A robot drives nose-first onto a charging dock at 48 V and 30 A. This part holds its two charging contacts and insulates them from the metal body.

Datum is the floor and the robot's front face. The contacts sit 66 mm up and 24 mm either side of the middle, with 11 mm heads on M8 studs that reach 42 mm back. The part stands on a 4.76 mm steel floor plate whose top is 34.8 mm up. Up to 48 mm high it has 118 mm between two steel rails, and there is 64 mm of depth. The aluminium front cover will be cut to follow your outline. Docking pushes with up to 200 N in all. Sixty a year, indoors.

Insulation and a firm foot are the two needs. Phenolic laminate gives both, keeps its shape beside a warm contact and mills well from plate.

The block is 26 mm deep and 116 mm wide at its foot, which clears the rails. Above 46 mm its sides slope in to 78 mm at the top, 83 mm up. Each contact head stays about 12 mm from the cover at the nearest point and 26 mm from the floor plate. The studs pass through 8.5 mm holes.

Two M4 threads enter the foot from below, 46 mm either side of the middle, so no screw shows in front. The docking push tips the block about its rear edge: 200 × 31 / 13 ≈ 480 N, shared by two screws. Threads 13 mm deep keep that gentle on the laminate.

The model, in CadQuery:

```python
"""Dock block."""

import cadquery as cq

PITCH = {4: 0.7}

FLOOR_Z, FLOOR_T = 30, 4.76
FLOOR_TOP = FLOOR_Z + FLOOR_T
DOCK = [(-58, 46), (58, 46), (39, 83), (-39, 83)]
DOCK_CONTACTS, DOCK_DEPTH = [(-24, 66), (24, 66)], 26
DOCK_HOLES = [(-46, -DOCK_DEPTH / 2), (46, -DOCK_DEPTH / 2)]


def dock_outline():
    return [(DOCK[0][0], FLOOR_TOP), (DOCK[1][0], FLOOR_TOP), *DOCK[1:], DOCK[0]]


def make_dock_block():
    """Insulator of the charging contacts, drawn flat with its face up."""
    return (
        cq.Workplane("XY")
        .polyline(dock_outline())
        .close()
        .extrude(-DOCK_DEPTH)
        .pushPoints(DOCK_CONTACTS)
        .hole(8.5)
        .copyWorkplane(cq.Workplane("XZ", origin=(0, FLOOR_TOP, 0)))
        .pushPoints(DOCK_HOLES)
        .cboreHole(4 - PITCH[4], 4, 13, depth=13 + 2 * PITCH[4])
    )


result = make_dock_block()
```
